Between a quadcopter's frame plate and the soft battery pack strapped under it, we want a cushion. The craft lands on that pack, so steel screw heads must never press into the cells. Datum: the plate's centre, on its flat underside.

Heads flush with that face: four of 4.5 mm diameter at (±12.75, ±12.75), four of 5.6 mm at (±14.5, ±22). The plate's front and rear edges lie at y = ±20.5, except for ears round the outer four heads, which run out to y = ±30 between x = ±11.6 and ±17.4.

The pack is 73 mm long and 35 mm wide at its padded ends. A strap, 10 mm wide and 1 mm thick, comes down through the plate at x = ±13, y = 0 and runs out round the pack. A thin rubber sheet will be stuck to the cushion's lower face. Yearly need: 400.

The outline follows from covering all eight heads and leaving the strap free. A 2 mm foam sheet, cut by laser and stuck to the plate, does that without a tool.

It is 35 mm wide, as wide as the pack's ends, and 52 mm long. The outer heads reach x = 17.3 and y = 24.8, so they stay covered with the edge at 17.5 and 26.

Each side has a cut-out 13 mm long that reaches in to x = 11. The 10 mm strap drops through it with 1.5 mm to spare at each edge and doesn't crush the foam.

At front and rear, a notch 21.2 mm wide follows the plate's edge back to y = ±20.5. The foam there would have no plate behind it. What remains is four legs, 6.9 mm wide, under the ears.

CAD program (build123d, mm):

```python
"""Battery pad. z = 0 is its lower face, where the rubber sheet goes; the plate's underside is at z = 2."""

from build123d import *

WRAP_W = 35
PAD_L = 52
PAD_T = 2
POST_X = 14.5
EAR_HALF = 2.9
NOTCH_Y = 20.5  # front and rear edge of the bottom plate, between its ears
STRAP_X = 13.5
STRAP_SLOT_L = 13
thick = PAD_T

with BuildPart() as seat:
    with BuildSketch():
        RectangleRounded(WRAP_W, PAD_L, 2)
        with GridLocations(WRAP_W, 0, 2, 1):
            RectangleRounded(WRAP_W - 2 * STRAP_X + 5, STRAP_SLOT_L, 2, mode=Mode.SUBTRACT)  # the strap passes here
        with GridLocations(0, PAD_L, 1, 2):
            RectangleRounded(2 * (POST_X - EAR_HALF - 1), PAD_L - 2 * NOTCH_Y, 5, mode=Mode.SUBTRACT)
    extrude(amount=thick)

result = seat.part
```
